The clapper is the swinging body of a check valve in drinking water. Take the seat's centre as datum, with heights from the seat ring's face. It hangs on a 4.95 mm pin 84 mm behind the datum and 17.5 mm up, between guides 27 mm apart. In front, 69 mm out and 22 mm up, it carries a roller 12 mm across and 13.5 mm long on a 3.9 mm axle. A cam presses this roller with 212 N, toward the hinge and 35 degrees downward. Room ends 75.5 mm in front, 99 mm out between the guides, and 80 mm out elsewhere.

Underneath, a plate 142.9 mm across and 4 mm thick is welded on with its upper face 9 mm up, then 3 mm of silicone is cured over it, down to 2 mm. This seals on a 126 mm circle and may sink 1.6 mm. Back pressure is 15 kN, and 30 kN at proof. We need 3,000 a year.

Back pressure bends the disc across a 126 mm circle, so I want depth without a thick wall. The clapper is moulded in PPS with 40% glass, which also stands the silicone's cure. It is 148.4 mm across and 24.3 mm deep, cored from below into cells with a 3.5 mm skin and ribs of about 4 mm. The outer hoop rib stands right over the sealing circle, where the load leaves.

The hinge hole is a slot 5.2 mm wide. Its slant, 32 degrees from upright, turns the cam's push of 174 N toward the hinge into about 109 N down on the hinge side, before friction. An upright end 1.2 mm long lets the face settle, so the pin doesn't take the back pressure. Its lower centre lies at the top of the slant, and the clapper can sink 1.9 mm, more than the 1.6 mm that the face may need. An upright end 0.6 mm lower would cut away the side of the slant that bears on the pin, and would let the clapper sink only 1.3 mm before the pin takes the load.

The fork's gap is 15 mm, and its cheeks are about 5.4 mm thick at the axle, thin enough to mould solid. Their edge is rounded to 4.5 mm, so that the roller stands proud of them. The axle hole is drilled.

CAD program (FreeCAD, mm):

```python
"""Clapper."""

import FreeCAD as App
import Part
from FreeCAD import Vector
from math import atan2, cos, degrees, radians, sin, sqrt, tan

DRAFT, CORE_DRAFT = 1, 0.5
SLOPE = tan(radians(DRAFT))
EDGE_R = 1.5
CUP_WALL = 2.4
SEAT_D = 126
GUARD_X = 13.5
MARK = 0.2
PIN_Y = 84
PIN_Z = 17.5
AXLE_Y, AXLE_Z, AXLE_HOLE, AXLE_L = 69, 22, 4, 30
DISC_D, DISC_Z, DISC_TOP = 148.4, 3.2, 27.5
FLAT_Y, LEDGE_Z = 60.5, 11.5
NOSE_Y = 73.5  # the free edge stays within the room in front
FORK_X, GAP_X, GAP_Y = 13, 7.5, 57.5  # cheeks thin enough to mould solid
TONGUE_X, TONGUE_TOP, TONGUE_Y, TONGUE_BACK, TAIL_Y, TAIL_Z, TAIL_R = 13, 30.5, 73, 88.5, 96.5, 16, 3
TONGUE_HOLE, FLOAT, WEDGE, SINK = 5.2, 1.4, 32, 1.2
NOTCH_W, NOTCH_DEPTH = 7, 0.8
CUP_TIE, TONGUE_WALL = 12, 3.5  # coring from upstream
SPINE_X, SPINE_W, SPINE_Y, SPINE_RAMP = 12.4, 5.6, 14, 25
POCKET_W, POCKET_DEPTH, OUTER_R, INNER_R = 19.4, 10, 58.4, 30
OUTER_ARCS, INNER_ARCS = [(18.5, 36), (-29.5, 12), (-61.5, 0)], [(29, 15), (-33, 5)]  # start, sweep
BOXES = [(2.5, 13.5, 29.5, 1.5, 14), (-59.5, 10, 25, 3, 4.5)]  # y, width, length, corner, depth
EJECTORS, EJECTOR_D = [(59.5, 0), (20, 0), (20, -35)], 6.5
PLUGS = [(0, 48.5, 12), (10, 38.5, 10), (-10, 38.5, 10), (-17, 48, 6)]  # seams of the mould's inserts: x, y, d
SKIN, HOOP_W, SPOKE_T, HOOPS, CELLS_D = 3.5, 4, 3.6, (9, INNER_R, SEAT_D / 2), 140  # coring from upstream
SPOKES = [(-90, -29, 36, 90), (-90, -61.5, -29, -18, 20, 36, 50, 66, 90)]  # from each hoop to the next
FACING_D, FACING_Z = 149.4, 2
FACING_T, BED_D = 3, 143.4  # the facing, and the recess that takes it and the plate
PLATE_T = 4
BED_Z = FACING_Z + FACING_T
WELD_Z = BED_Z + PLATE_T
FAR = 110  # beyond the rim

ORIGIN, X, Z = Vector(0, 0, 0), Vector(1, 0, 0), Vector(0, 0, 1)


def polar(r, angle):
    return r * cos(radians(angle)), r * sin(radians(angle))


def section(*points):
    """A face in the XZ plane."""
    return Part.Face(Part.makePolygon([Vector(x, 0, z) for x, z in (*points, points[0])]))


def across(*points):
    """An outline in the YZ plane, run across the whole part."""
    outline = Part.makePolygon([Vector(-FAR, y, z) for y, z in (*points, points[0])])
    return Part.Face(outline).extrude(Vector(2 * FAR, 0, 0))


def band(x0, x1, y0, y1, start, end, taper=DRAFT):
    """A block by its four sides at one height, narrowing with draft up or down to another."""
    x, y, height = (x1 - x0) / 2, (y1 - y0) / 2, abs(end - start)
    inset = height * tan(radians(taper))
    block = Part.makeWedge(-x, 0, -y, inset - y, inset - x, x, height, y, y - inset, x - inset)
    block.Placement = App.Placement(
        Vector((x0 + x1) / 2, (y0 + y1) / 2, start), App.Rotation(X, 90 if end > start else -90)
    )
    return block


def make_disc(r, low, high):
    """A disc with draft, its seam to the front, where most of them are cut away."""
    height = high - low
    return Part.makeCone(r, r - height * SLOPE, height, Vector(0, 0, low)).rotated(ORIGIN, Z, 90)


def both_sides(arcs):
    """Arcs on the right, and their like on the left."""
    return arcs + [(180 - start - turn, turn) for start, turn in arcs]


def slot_arc(r, start, turn, width, bottom):
    """A round-ended slot along an arc about the origin, sunk with draft; without a turn, a round one."""
    height = DISC_TOP - bottom
    top, foot = width / 2, width / 2 - height * SLOPE
    centre = Vector(r, 0, bottom)
    if not turn:
        return Part.makeCone(foot, top, height, centre).rotated(ORIGIN, Z, start)
    run = section((r - foot, bottom), (r + foot, bottom), (r + top, DISC_TOP), (r - top, DISC_TOP))
    run = run.revolve(ORIGIN, Z, turn)
    end = Part.makeCone(foot, top, height, centre, Z, 180)
    slot = run.multiFuse([end.rotated(centre, Z, 180), end.rotated(ORIGIN, Z, turn)])
    return slot.removeSplitter().rotated(ORIGIN, Z, start)


def slot_box(y, width, length, corner, bottom):
    """A box with round corners, sunk with draft."""
    height = DISC_TOP - bottom
    foot = corner - height * SLOPE
    dx, dy = width / 2 - corner, length / 2 - corner
    parts = []
    for a, b, angle in ((dx, dy, 0), (dy, dx, 90)):
        side = section(
            (-a - foot, bottom), (a + foot, bottom), (a + corner, DISC_TOP), (-a - corner, DISC_TOP)
        )
        parts.append(side.translated(Vector(0, -b, 0)).extrude(Vector(0, 2 * b, 0)).rotated(ORIGIN, Z, angle))
    for i, (cx, cy) in enumerate([(dx, dy), (-dx, dy), (-dx, -dy), (dx, -dy)]):
        centre = Vector(cx, cy, bottom)
        parts.append(Part.makeCone(foot, corner, height, centre, Z, 90).rotated(centre, Z, 90 * i))
    return parts[0].multiFuse(parts[1:]).removeSplitter().translated(Vector(0, y, 0))


def make_corner(x, y, start, end, bottom):
    """A sector that rounds the wall left at an inner corner of a sunk outline, wider with depth."""
    top = DISC_TOP - SKIN + 1
    sector = section(
        ((DISC_TOP - bottom) * SLOPE, bottom), (1, bottom), (1, top), ((DISC_TOP - top) * SLOPE, top)
    )
    return sector.revolve(ORIGIN, Z, end - start).rotated(ORIGIN, Z, start).translated(Vector(x, y, 0))


def make_clapper_pockets(wall=0):
    """The pockets in the clapper's back; with a wall, the cups round them, the outer ones tied to the rim."""
    floor = DISC_TOP - SKIN if wall else DISC_TOP
    bottom = floor - POCKET_DEPTH
    rows = [(OUTER_R, OUTER_ARCS, POCKET_W + 2 * wall), (INNER_R, INNER_ARCS, POCKET_W + 2 * wall)]
    if wall:
        rows.append((CELLS_D / 2 + 1, OUTER_ARCS, CUP_TIE))
    pockets = [
        slot_arc(r, start, turn, width, bottom) for r, arcs, width in rows for start, turn in both_sides(arcs)
    ]
    if wall:
        # where the round ends of a cup and its tie cross
        cup_r, tie_r, apart = POCKET_W / 2 + wall, CUP_TIE / 2, CELLS_D / 2 + 1 - OUTER_R
        along = (apart**2 + cup_r**2 - tie_r**2) / (2 * apart)
        aside = sqrt(cup_r**2 - along**2)
        to_cup, to_tie = degrees(atan2(-aside, -along)), degrees(atan2(-aside, apart - along))
        first = make_corner(OUTER_R + along, -aside, -to_tie, -to_cup, bottom)
        last = make_corner(OUTER_R + along, aside, to_cup, to_tie, bottom)
        for start, turn in both_sides(OUTER_ARCS):
            pockets.append(first.rotated(ORIGIN, Z, start))
            pockets.append(last.rotated(ORIGIN, Z, start + turn))
    for y, width, length, corner, depth in BOXES:
        pockets.append(slot_box(y, width + 2 * wall, length + 2 * wall, corner + wall, floor - depth))
    if not wall:
        pockets = [
            pocket.makeFillet(1, [e for e in pocket.Edges if e.CenterOfMass.z < pocket.BoundBox.ZMin + 0.1])
            for pocket in pockets
        ]
    return pockets


def make_clapper_cells():
    """The ribbed cells that core the disc out above the backing plate."""
    cells = make_disc(CELLS_D / 2, WELD_Z, DISC_TOP - SKIN)
    walls = make_clapper_pockets(CUP_WALL)
    x, y0, y1 = GAP_X + CUP_WALL, GAP_Y - CUP_WALL, FLAT_Y - CUP_WALL
    walls += [
        band(-FAR, FAR, y1, FAR, DISC_TOP, WELD_Z),
        band(-x, x, y0, FAR, DISC_TOP, WELD_Z),
        make_corner(x, y1, 90, 180, WELD_Z),
        make_corner(-x, y1, 0, 90, WELD_Z),
    ]
    half = HOOP_W / 2
    foot = half - (DISC_TOP - WELD_Z) * tan(radians(CORE_DRAFT))
    for r in HOOPS:  # the outer hoop backs the plate over the seat
        hoop = section((r - foot, WELD_Z), (r + foot, WELD_Z), (r + half, DISC_TOP), (r - half, DISC_TOP))
        walls.append(hoop.revolve(ORIGIN, Z, 360).rotated(ORIGIN, Z, 90))
    for inner, outer, angles in zip(HOOPS, HOOPS[1:], SPOKES):
        spoke = band(inner, outer, -SPOKE_T / 2, SPOKE_T / 2, DISC_TOP, WELD_Z, CORE_DRAFT)
        for a in [*angles, *(180 - a for a in angles[1:-1])]:
            walls.append(spoke.rotated(ORIGIN, Z, a))
    for wall in walls:
        cells = cells.cut(wall)
    return cells


def make_bed(low, high):
    """The recess in the clapper's face, between two heights."""
    return make_disc(BED_D / 2 - (low - DISC_Z) * SLOPE, low, high)


def make_tongue(wall=0):
    """The clapper's tongue; with a wall, the two cells that core it."""
    high, heel = TONGUE_TOP - wall, wall - TAIL_Y - 0.3 if wall else -TONGUE_BACK
    if wall:
        x0, x1 = wall / 2, TONGUE_X - wall
        tongue = Part.makeCompound([
            band(left, right, -FAR, -FACING_D / 2 - 0.2, DISC_Z, high) for left, right in ((x0, x1), (-x1, -x0))
        ])
    else:
        tongue = band(-TONGUE_X, TONGUE_X, -FAR, 1 - TONGUE_Y, DISC_Z, high)
    side = across((0, DISC_Z), (0, high), (wall - TONGUE_BACK, high), (wall - TAIL_Y, TAIL_Z), (heel, DISC_Z))
    tongue = tongue.common(side)
    if not wall:
        tail = [
            e
            for e in tongue.Edges
            if -TAIL_Y < e.CenterOfMass.y < -TONGUE_BACK - 1 and TAIL_Z + 1 < e.CenterOfMass.z < TONGUE_TOP
        ]
        tongue = tongue.makeFillet(TAIL_R, tail)
        rim = [
            e for e in tongue.Edges if e.CenterOfMass.z > TONGUE_TOP - 0.01 and e.CenterOfMass.y < -TONGUE_Y
        ]
        tongue = tongue.makeFillet(EDGE_R / 2, rim)
    return tongue


def make_slot(a, b, width, length):
    """A round-ended slot between two centres, run along x."""
    along = (b - a).normalize() * (width / 2)
    aside = X.cross(along)
    outline = Part.Wire([
        Part.LineSegment(a - aside, b - aside).toShape(),
        Part.Arc(b - aside, b + along, b + aside).toShape(),
        Part.LineSegment(b + aside, a + aside).toShape(),
        Part.Arc(a + aside, a - along, a - aside).toShape(),
    ])
    return Part.Face(outline).extrude(Vector(length, 0, 0))


def make_hinge_slot(to_x):
    dy, dz = polar(FLOAT / 2, 90 - WEDGE)
    pin, shift = Vector(-GUARD_X, -PIN_Y, PIN_Z), Vector(0, dy, dz)
    slot = make_slot(pin - shift, pin + shift, TONGUE_HOLE, GUARD_X + to_x)
    # starts at the top of the slant, to leave its bearing side whole
    seat = make_slot(pin + shift, pin + shift + Vector(0, 0, SINK), TONGUE_HOLE, GUARD_X + to_x)
    return slot.fuse(seat).removeSplitter()


holes = True

clapper = make_disc(DISC_D / 2, DISC_Z, DISC_TOP).cut(band(-FAR, FAR, FLAT_Y, FAR, DISC_TOP, LEDGE_Z))
# the roller's fork
fork = band(-FORK_X, FORK_X, GAP_Y, FAR, DISC_Z, DISC_TOP, CORE_DRAFT)
clapper = clapper.fuse(fork).cut(band(-FAR, FAR, NOSE_Y, 2 * FAR, DISC_TOP, DISC_Z)).removeSplitter()
# the roller stands proud of its cheeks
nose = [e for e in clapper.Edges if e.CenterOfMass.z > DISC_TOP - 0.01 and e.CenterOfMass.y > NOSE_Y - 0.01]
clapper = clapper.makeFillet(NOSE_Y - AXLE_Y, nose)
clapper = clapper.cut(band(-GAP_X, GAP_X, GAP_Y, FAR, DISC_TOP, LEDGE_Z, CORE_DRAFT))
for pocket in make_clapper_pockets():
    clapper = clapper.cut(pocket)
clapper = clapper.removeSplitter()
rims = [e for e in clapper.Edges if e.CenterOfMass.z > DISC_TOP - 0.01 and e.CenterOfMass.y < GAP_Y - 1]
clapper = clapper.makeFillet(0.7, rims)
clapper = clapper.fuse(make_tongue())

# two spines ramp up to the tongue
rise = TONGUE_TOP - DISC_TOP
ramp = across(
    (SPINE_Y, DISC_TOP),
    (SPINE_Y, DISC_TOP + 2 * rise),
    (SPINE_Y - 2 * SPINE_RAMP, DISC_TOP + 2 * rise),
)
for x in (SPINE_X, -SPINE_X):
    spine = band(x - SPINE_W / 2, x + SPINE_W / 2, 0.5 - TONGUE_Y, SPINE_Y, DISC_TOP - 1, TONGUE_TOP, 8)
    clapper = clapper.fuse(spine.cut(ramp))
clapper = clapper.removeSplitter()

clapper = clapper.cut(band(-NOTCH_W / 2, NOTCH_W / 2, -FAR, 0, TONGUE_TOP, TONGUE_TOP - NOTCH_DEPTH))
for x, y, d in PLUGS + [(side * x, y, EJECTOR_D) for x, y in EJECTORS for side in (1, -1)]:
    clapper = clapper.cut(Part.makeCone(d / 2 - MARK * SLOPE, d / 2, MARK, Vector(x, y, DISC_TOP - MARK)))
clapper = clapper.cut(
    Part.makeCylinder(EJECTOR_D / 2 - 0.5, MARK, Vector(0, 2 - PIN_Y, TONGUE_TOP - NOTCH_DEPTH - MARK))
)
clapper = clapper.cut(make_bed(DISC_Z, WELD_Z)).cut(make_clapper_cells()).cut(make_tongue(TONGUE_WALL))
if holes:
    clapper = clapper.cut(make_hinge_slot(GUARD_X))
    clapper = clapper.cut(Part.makeCylinder(AXLE_HOLE / 2, AXLE_L, Vector(-AXLE_L / 2, AXLE_Y, AXLE_Z), X))

result = clapper.removeSplitter()
Part.show(result)
```
